The robot lamp's head is a glowing cover that a child lifts off to free the stars. Heights are from the deck it stands on.

- Deck: seat ring 99.1 mm across, 4.4 high. Five nubs on it reach radius 50.3, undersides sloping 15° from vertical, 1.35 up at radius 50. A key at the rear is 4 wide, 2.5 high. The deck's rim has radius 55.5.
- Inside turns a drum: radius 43.9 up to 51.5, 41.6 up to 55.5.
- Face: three 2.2 mm studs enter from the front, on radius 18 round a point 37.2 up, at 30, 150 and 270°.
- Antenna: enters from inside, ball (13.3 mm) first. Foot 14.4 across at the top; 25 mm flange with four 2.4 mm holes on radius 9.8, at 45, 135, 225 and 315°, underside 77.2 up.

Lifted by its head, the lamp hangs on it with up to 3.6 N; a child must still get it off. Loads: 100 N down, 90 N up on the antenna. Parcel drops. 100,000 a year.

It has to spread light, click on and off for years and survive a parcel. Opal polypropylene does all three: it bends at a snap and does not shatter. I injection mould it 1.2 mm thick, 103.2 mm across and 80.8 mm high, with a 44 mm round into the crown that leaves room for the drum.

A bead inside the rim narrows it to 100 mm, so it springs over the nubs by 0.3 mm. The bead's top slopes 15° from vertical, like the nubs, so that it lets go to a pull. I estimate 8 N, twice what hangs on it; that needs a test. The bead strips off the core, so the tool needs no moving parts there. A rear notch fits the key.

The antenna's hole is 14.6 mm, enough for the ball. A 90 N pull bears on the crown through the flange; even if all of it bears at the hole's edge, that is 90/(π × 14.6 × 1.2) = 1.6 MPa in shear. Bending counts for more: a narrow flat ring round the hole, free to tilt, would see 6 × 90/(2π × 1.2²) = 60 MPa, a flat crown as wide as this one about twice that or more, and polypropylene yields at about 30. The dome's curve and the flange's width lower that, but I can't say how far, so this pull needs a test. Four studs, headed over, hold the flange up. A front slide makes the three face holes. The crown under 100 N is to be tested.

The part in FreeCAD (millimetres):

```python
"""Dome. Four studs inside the crown are headed over behind the antenna's flange.

Heights here count from the floor, 89.5 below the deck; the front is toward -y.
"""

import FreeCAD as App
import Part
from FreeCAD import Vector
from math import cos, radians, sin, tan

stud_d = 2.2
deck_top = 89.5
dome_r, dome_top, dome_round, dome_draft = 51.6, 170.3, 44, 0.8
dome_wall, dome_key = 1.2, (4, 2.5)
face_z = 126.7
face_y = -55
face_post_circle = 18
face_post_angles = (30, 150, 270)
foot_d = 14.4
flange_z = 166.7
flange_circle = 9.8
flange_stud = (2.2, 4.6, 0.8)
bead_bore_r = 50
bead_top = deck_top + 1.2
nub_angle = 15


def lean(height, angle):
    return height * tan(radians(angle))


def polar(r, angle, centre=(0, 0)):
    return (centre[0] + r * cos(radians(angle)), centre[1] + r * sin(radians(angle)))


def turned(wire):
    """A solid of revolution about z from a closed profile."""
    return Part.Face(wire).revolve(Vector(0, 0, 0), Vector(0, 0, 1), 360)


def rod(d, start, end):
    return Part.makeCylinder(d / 2, abs(end - start), Vector(0, 0, min(start, end)))


def rectangle(length, width, z):
    x, y = length / 2, width / 2
    return Part.makePolygon([Vector(-x, -y, z), Vector(x, -y, z), Vector(x, y, z), Vector(-x, y, z), Vector(-x, -y, z)])


def fin(length, width, tip, root, angle):
    """A drafted rib along z, length x width at its tip."""
    grow = 2 * lean(abs(root - tip), angle)
    return Part.makeLoft([rectangle(length, width, tip), rectangle(length + grow, width + grow, root)], True, True)


def stud(root, grip_end, d, head_d, head_h):
    """A stud along -z, headed over behind grip_end."""
    return rod(d, root, grip_end).fuse(rod(head_d, grip_end, grip_end - head_h))


def dome_body(inset):
    foot, top = deck_top - 5 * bool(inset), dome_top - inset
    radius = lambda z: dome_r - inset - lean(z - deck_top, dome_draft)
    # the crown's round is tangent to the drafted wall and the flat top
    r = dome_round - inset
    centre = (radius(top) - r / tan(radians(45 + dome_draft / 2)), top - r)
    wall_end = Vector(0, *polar(r, dome_draft, centre))
    middle = Vector(0, *polar(r, 45 + dome_draft / 2, centre))
    top_end = Vector(0, centre[0], top)
    axis_foot, axis_top = Vector(0, 0, foot), Vector(0, 0, top)
    rim = Vector(0, radius(foot), foot)
    return turned(Part.Wire([
        Part.LineSegment(axis_foot, rim).toShape(),
        Part.LineSegment(rim, wall_end).toShape(),
        Part.Arc(wall_end, middle, top_end).toShape(),
        Part.LineSegment(top_end, axis_top).toShape(),
        Part.LineSegment(axis_top, axis_foot).toShape(),
    ]))


def foot(grow=0, rise=0):
    """The antenna's foot, which fills the hole in the crown from inside."""
    r, height = foot_d / 2 + grow, dome_top + rise - flange_z
    return Part.makeCone(r + lean(height, 3), r, height, Vector(0, 0, flange_z))


def flange_places():
    return [polar(flange_circle, 45 + 90 * k) for k in range(4)]


def bead_ramp():
    """The top of the bead inside the dome's rim, from its crest out to the wall."""
    out = dome_r - dome_wall - bead_bore_r
    return [(bead_bore_r, bead_top), (bead_bore_r + out, bead_top + out / tan(radians(nub_angle)))]


def dome_holes():
    holes = []
    for angle in face_post_angles:
        x, z = polar(face_post_circle, angle, (0, face_z))
        holes.append(Part.makeCylinder((stud_d + 0.2) / 2, 35, Vector(x, face_y + 15, z), Vector(0, -1, 0)))
    return holes


def dome_notch():
    """The notch at the rear that keeps the face forward."""
    notch = fin(dome_key[0] + 0.3, 8, deck_top + dome_key[1] + 0.2, deck_top - 1, 3)
    return notch.translated(Vector(0, dome_r, 0))


bore = dome_r - dome_wall
dome = dome_body(0).cut(dome_body(dome_wall))
for tool in [*dome_holes(), foot(0.1, 0.5)]:
    dome = dome.cut(tool)

corners = [(bore + 0.3, deck_top), (bore, deck_top), (bead_bore_r, bead_top - 0.4), *bead_ramp(), (bore + 0.3, bead_ramp()[1][1])]
bead = turned(Part.makePolygon([Vector(0, r, z) for r, z in corners + corners[:1]]))
studs = [stud(dome_top - dome_wall / 2, flange_z, *flange_stud).translated(Vector(x, y, 0)) for x, y in flange_places()]
dome = dome.fuse([bead, *studs]).removeSplitter()
dome = dome.cut(dome_notch())

result = dome
Part.show(result)
```
